The rear shell of a reception robot's head closes against a front shell that carries face and electronics. It must come off from behind for service, once the bonded crown cap is off.

Datum: the middle of the head's tilt axis; x sideways, y rearward, z up.

- The shells meet at y = 0.
- A metal bracket carries the head: rear face at y -24, 5 mm holes at x ±40, z 117. Threaded M4 bosses of the front shell lie right in front of it.
- Two more M4 bosses of the front shell, 9 mm across, end at y -26, at x ±72, z -14.
- Ear discs: 47.8 mm spigots on the x direction at z 40, half in each shell.
- Two tabs of a crown cap, 8.3 x 1.7 mm at their tips and 8.5 x 1.9 mm at the head's skin, enter the seam from above at x ±25.
- Neck cup: a ball of 64 mm radius about the datum. The head tilts 15 degrees each way, and no finger may get in.
- Glossy white, unpainted; tools open straight. 400 a year.

Everything this shell fastens to lies in front of the seam, so its fixings must reach forward past its own edge. I mould it in white ABS with a 2.5 mm wall, in a polished tool that opens along y.

Four towers grow from the rear wall. Two end on the bracket at y -24, where their screws clamp it against the front shell's bosses. The other two end in shallow sockets, 1.5 mm deep, which slip over the 9 mm bosses and line up the shells. Each tower is a well of 8.6 mm for the screw and its driver, with a 3 mm floor under the head.

The shell stops 0.2 mm short of the seam plane. Its edge holds half of each ear hole and of the tabs' slots. Below, half of an oval opening, 80 mm wide and 94 mm long in all, follows the neck's ball closely at its sides.

CAD program (CadQuery, mm):

```python
"""Head back."""

import math
import cadquery as cq

WALL = 2.5
DRAFT = 0.7
SEAM = 0.4  # gap between two shells
FAR, DEEP = 400, 170  # beyond every shell; beyond its crown
HEAD_HALF = 116
HEAD_ROWS = [(-HEAD_HALF - 1, -1, 81, -41, 41, 2, 0), (-110, -15, 95, -58, 58, 2.1, 0), (-96, -31, 114, -74, 73, 2.2, 0), (-72, -47, 136, -89, 87, 2.3, 0), (-40, -55, 150, -99, 96, 2.4, 0), (0, -57, 154, -103, 99, 2.4, 0)]
HEAD_ROWS += [(-r[0], *r[1:]) for r in HEAD_ROWS[-2::-1]]
NECK_MOUTH = (40, 47)
EAR_Z = 40
EAR_LUG = [(HEAD_HALF - 1.5, 6, 39, 46), (HEAD_HALF - 22, 8, 48, 54)]  # the pad that runs down from each ear: x, drop, half width, half height
TRIM_HOLE = 48  # takes the spigot of their discs
CROWN_TAB = (25, 8, 1.4)  # two tabs enter the head's seam
LINK_T = 2
HEAD_BRACKET_Y, HEAD_FIX, HEAD_SCREWS = -24, [(-40, 117), (40, 117)], [(-72, -14), (72, -14)]
HEAD_JOINT = HEAD_BRACKET_Y - LINK_T
CLEAR_WIDE = 5  # for M4 in large mouldings
FLOOR = 3
BOSS_WALL = 2
INSERT, WELL = (5, 8), 8.6  # brass insert M4; the well that its screw goes down
SOCKET = (1.5, 0.4)  # a front boss enters the rear tower: depth, play all round
ACROSS = cq.Plane(origin=(0, 0, 0), xDir=(-1, 0, 0), normal=(0, 1, 0))  # rows run toward -x


def section(x, y0, y1, z0, z1, n, mid):
    """The closed outline across X at x: y0 to y1 wide at mid, z0 to z1 high. n: 2 is an ellipse, 3 is full."""
    y, half, points = (y0 + y1) / 2, (y1 - y0) / 2, []
    for way, high in ((1, z1 - mid), (-1, z0 - mid)):
        turns = [k * math.pi / 400 for k in range(401)]
        fine = [cq.Vector(x, y + way * half * math.copysign(abs(math.cos(t)) ** (2 / n), math.cos(t)), mid + high * abs(math.sin(t)) ** (2 / n)) for t in turns]
        run = [0]
        for a, b in zip(fine, fine[1:]):
            run.append(run[-1] + (b - a).Length)
        i = 0
        for k in range(12):
            s = run[-1] * k / 12
            while run[i + 1] <= s:
                i += 1
            points.append(fine[i] + (fine[i + 1] - fine[i]) * ((s - run[i]) / (run[i + 1] - run[i])))
    ends = [(points[k + 1] - points[k - 1]) * 0.5 for k in (6, 5)]  # it closes square, so that both sides are alike
    edge = cq.Edge.makeSpline(points[6:] + points[:6], tangents=ends, periodic=True, parameters=list(range(25)), scale=False)
    return cq.Wire.assembleEdges([edge])


def even(rows):
    """Rows at even steps, on curves that pass through the given ones and never overshoot them."""
    steps = [math.hypot(b[0] - a[0], max(abs(v - u) for u, v in zip(a[1:5], b[1:5]))) for a, b in zip(rows, rows[1:])]
    rates = [[(v - u) / h for u, v in zip(a, b)] for a, b, h in zip(rows, rows[1:], steps)]
    slopes = [rates[0], *([2 * p * q / (p + q) if p * q > 0 else 0 for p, q in zip(a, b)] for a, b in zip(rates, rates[1:])), rates[-1]]
    out, count = [], min(2 * len(rows) - 1, 29)
    for i in range(count):
        s, k = i * sum(steps) / (count - 1), 0
        while k < len(steps) - 1 and s > steps[k]:
            s, k = s - steps[k], k + 1
        t, h = s / steps[k], steps[k]
        out.append([(1 + 2 * t) * (1 - t) ** 2 * a + t * (1 - t) ** 2 * h * p + t * t * (3 - 2 * t) * b + t * t * (t - 1) * h * q for a, b, p, q in zip(rows[k], rows[k + 1], slopes[k], slopes[k + 1])])
    return out


def head_body(wall=0):
    """A smooth solid through the head's rows. With wall, the same so much under its skin: it runs past each open end."""
    near = [(HEAD_ROWS[max(k - 1, 0)], HEAD_ROWS[min(k + 1, len(HEAD_ROWS) - 1)]) for k in range(len(HEAD_ROWS))]
    rows = [(r[0], *(r[i] + wall * math.hypot(1, (b[i] - a[i]) / (b[0] - a[0])) * (1 if i % 2 else -1) for i in range(1, 5)), *r[5:]) for r, (a, b) in zip(HEAD_ROWS, near)]
    past = 0.3 if wall else 0
    rows[0] = (rows[0][0] - past, *rows[0][1:])
    rows[-1] = (rows[-1][0] + past, *rows[-1][1:])
    solid = cq.Solid.makeLoft([section(*r) for r in even(rows)])
    return cq.Workplane(obj=solid.moved(cq.Location(ACROSS)))


def lean(depth, draft=DRAFT):
    return abs(depth) * math.tan(math.radians(draft))


def pins(d, start, end, spots, draft=DRAFT):
    """Round bars along Y with draft, through spots given by x and z: d across at start, wider toward end."""
    way = cq.Vector(0, math.copysign(1, end - start), 0)
    cones = [cq.Solid.makeCone(d / 2, d / 2 + lean(end - start, draft), abs(end - start), cq.Vector(x, start, z), way) for x, z in spots]
    return cq.Workplane(obj=cq.Compound.makeCompound(cones))


def rods(d, start, end, spots):
    """Straight round bars along Y from start to end."""
    bars = [cq.Solid.makeCylinder(d / 2, end - start, cq.Vector(x, start, z), cq.Vector(0, 1, 0)) for x, z in spots]
    return cq.Workplane(obj=cq.Compound.makeCompound(bars))


def head_bulk(wall):
    """With the pad under each ear, between the ears' flats."""
    bulk = head_body(wall)
    for side in (1, -1):
        lug = [cq.Wire.makeEllipse(high - wall, wide - wall, cq.Vector(side * (x - wall), 0, EAR_Z - drop), cq.Vector(1, 0, 0), cq.Vector(0, 0, 1)) for x, drop, wide, high in EAR_LUG]
        bulk = bulk.union(cq.Workplane(obj=cq.Solid.makeLoft(lug)))
    wide = HEAD_HALF - wall
    narrow = wide - lean(DEEP)
    flats = (
        cq.Workplane("XY")
        .polyline([(wide, 0), (narrow, DEEP), (-narrow, DEEP), (-wide, 0), (-narrow, -DEEP), (narrow, -DEEP)])
        .close()
        .extrude(FAR, both=True)
    )
    return bulk.intersect(flats)


def crown_tab(x, play):
    """The slot of a tab in the crown, thicker toward the top."""
    _, wide, thick = CROWN_TAB
    wide, thick, more = wide + 2 * play, thick + 2 * play, 2 * lean(175 - 132)
    return (
        cq.Workplane("XY", origin=(x, 0, 132))
        .rect(wide, thick)
        .workplane(offset=175 - 132)
        .rect(wide + more, thick + more)
        .loft(ruled=True)
    )


# For the ears' spigots; and for the neck's cup, which fills its opening at every angle
ears = cq.Workplane("YZ", origin=(0, 0, EAR_Z)).circle(TRIM_HOLE / 2).extrude(FAR, both=True)
mouth = cq.Workplane("XY", origin=(0, 0, -30 - DEEP)).ellipse(*NECK_MOUTH).extrude(DEEP)

head = head_bulk(0).cut(head_bulk(WALL)).cut(ears).cut(mouth)
for way in (1, -1):
    head = head.cut(crown_tab(way * CROWN_TAB[0], 0.3))

rear = cq.Workplane("XY").box(2 * FAR, FAR, 2 * FAR, centered=(True, False, True)).translate((0, SEAM / 2, 0))
half = head.intersect(rear)

# Towers end inside the shell's wall; the first two clamp the bracket, the others take the screws of the front shell
wall = head_body(WALL / 2)
deep, play = SOCKET
for spots, start, face in ((HEAD_FIX, HEAD_BRACKET_Y, HEAD_BRACKET_Y), (HEAD_SCREWS, HEAD_JOINT - deep, HEAD_JOINT)):
    half = half.union(pins(WELL + 2 * BOSS_WALL, start, DEEP, spots).intersect(wall))
    half = half.cut(rods(CLEAR_WIDE, start, DEEP, spots)).cut(pins(WELL, face + FLOOR, DEEP, spots))

# Bosses with inserts in front enter the towers of the rear shell
boss = INSERT[0] + 2 * BOSS_WALL
half = half.cut(pins(boss + 2 * play, HEAD_JOINT, HEAD_JOINT - deep, HEAD_SCREWS, 8))

result = half
```
